The right-hand upright of a drone's tail, as seen from the nose, carrying half a small transmitter shelf. Datum: ground under the frame's centre, y to the tail, z up. You fill the space from 14.5 to 17.5 mm off the centreline.

- Floor top: z 12, with a groove 2 mm deep from y 47.5 to 65.
- Side wall outside and spacer inside, joined through you by an M3 screw at y 28.5, z 42.
- Shelf key: 10 x 2.4 mm, 1.5 mm proud, centred at y 47.5, z 44.
- Round tie bar, 3 mm, at y 64, z 51; flat hold-down bar, 6 x 3 mm, lying on the floor at y 55. Both end 16.1 mm off the centreline and must not show outside.
- Motor leads cross at y 43 to 47, up to z 18.
- The top plate's underside is z 48, back to y 29.
- Two parts share your space. The radio receiver fills y 14.9 to 24.9, z 24 to 40. A 3 mm tail post stands at y 71.6, 14.5 mm off the centreline, up to z 50; it is 5.5 mm across at its foot and 4.2 mm at a bead at z 35.

Flight load is under 1 N; handling is rougher. 300 a year.

The shelf key and the two bars have to end within a 3 mm plate, so their joints are blind sockets 1.8 mm deep, leaving 1.2 mm of skin. Phenolic laminate is routed with the inner face up, which cuts sockets and outline in one holding.

The outline is an upright on a foot, with an arm reaching forward to the spacer's screw. The foot starts at y 47.5, so the motor leads pass in front of it and under the arm. The arm's front end stays about 2 mm below the top plate.

The lower edge of the hold-down bar's socket is at z 12.04, while the bar lies on the floor at 12.00. Screwing the bar down therefore presses the foot into its groove. The shelf key has 0.25 mm of play and the round bar 0.1 mm, for glue.

The upper end has a 5 mm eye. The outer edges are chamfered 0.4 mm for the hands.

The part in CadQuery (millimetres):

```python
"""Right bracket, drawn flat: x and y here are the brief's y and z; z runs outward from the inner face, 14.5 mm off the centreline."""

import cadquery as cq

FOOT_H = 12
Z_DECK = FOOT_H
M3_CLEAR = 3.2
INSIDE_R = 1.2
EDGE_BREAK = 0.4
SILL_DEPTH = 2
PINCH = 0.04
SOCKET_PLAY = 0.25
Z_SILL = Z_DECK - SILL_DEPTH
BRACKET_T, BRACKET_FOOT, EYE, EYE_D = 3, (47.5, 65), (65.5, 58.5), 5
SPACER = (28.5, 42)
CROSSBAR, CROSSBAR_D, SOCKET_DEPTH = (64, 51), 3, 1.8
CLEAT_Y = 55
CLEAT_W = 6
CLEAT_T = 3
SHELF_Y = 47.5
SHELF_Z = 40
SHELF_T = 2
BLOCK_H = 4
KEY_L = 10
KEY_W = 2.4


def outline(corners, radius=INSIDE_R):
    """A polygon with round corners: (x, y), or (x, y, radius)."""
    points = [c[:2] for c in corners]
    sketch = cq.Sketch().polygon([*points, points[0]])
    for x, y, *own in corners:
        if r := own[0] if own else radius:
            sketch = sketch.reset().vertices(cq.selectors.NearestToPointSelector((x, y, 0))).fillet(r)
    return sketch.reset()


toe, heel = BRACKET_FOOT
edge = [(25.2, 28, 2), (33, 28, 2), (35.5, 33.5, 4), (40, 38.5, 6), (61.5, 44, 1.5), (61.5, 28.5, 5), (54, 20.5, 12), (toe, 15, 2), (toe, Z_SILL, 0.5), (heel, Z_SILL, 0.5),
        (heel, 16, 4), (68.5, 27, 8), (68.5, 49, 8), (72.4, 62.6, 4.8), (62.6, 64.2, 4.8), (52, 49.5, 12), (25.2, 45.3, 2)]
bracket = (
    cq.Workplane("XY")
    .placeSketch(outline(edge))
    .extrude(BRACKET_T)
    .faces("<Z or >Z")
    .edges()
    .chamfer(EDGE_BREAK)
    .faces(">Z")
    .workplane(origin=(0, 0, 0))
    .pushPoints([EYE])
    .hole(EYE_D)
    .pushPoints([SPACER])
    .hole(M3_CLEAR)
)

# sockets for the crossbar, the shelf block's key and the cleat
sockets = (
    cq.Workplane("XY")
    .pushPoints([CROSSBAR])
    .circle((CROSSBAR_D + 0.1) / 2)
    .pushPoints([(SHELF_Y, SHELF_Z + SHELF_T + BLOCK_H / 2)])
    .slot2D(KEY_L + SOCKET_PLAY, KEY_W + SOCKET_PLAY)
    .pushPoints([(CLEAT_Y, Z_DECK + PINCH + (CLEAT_T + SOCKET_PLAY) / 2)])
    .slot2D(CLEAT_W + CLEAT_T + SOCKET_PLAY, CLEAT_T + SOCKET_PLAY)
    .extrude(SOCKET_DEPTH)
)

result = bracket.cut(sockets)
```
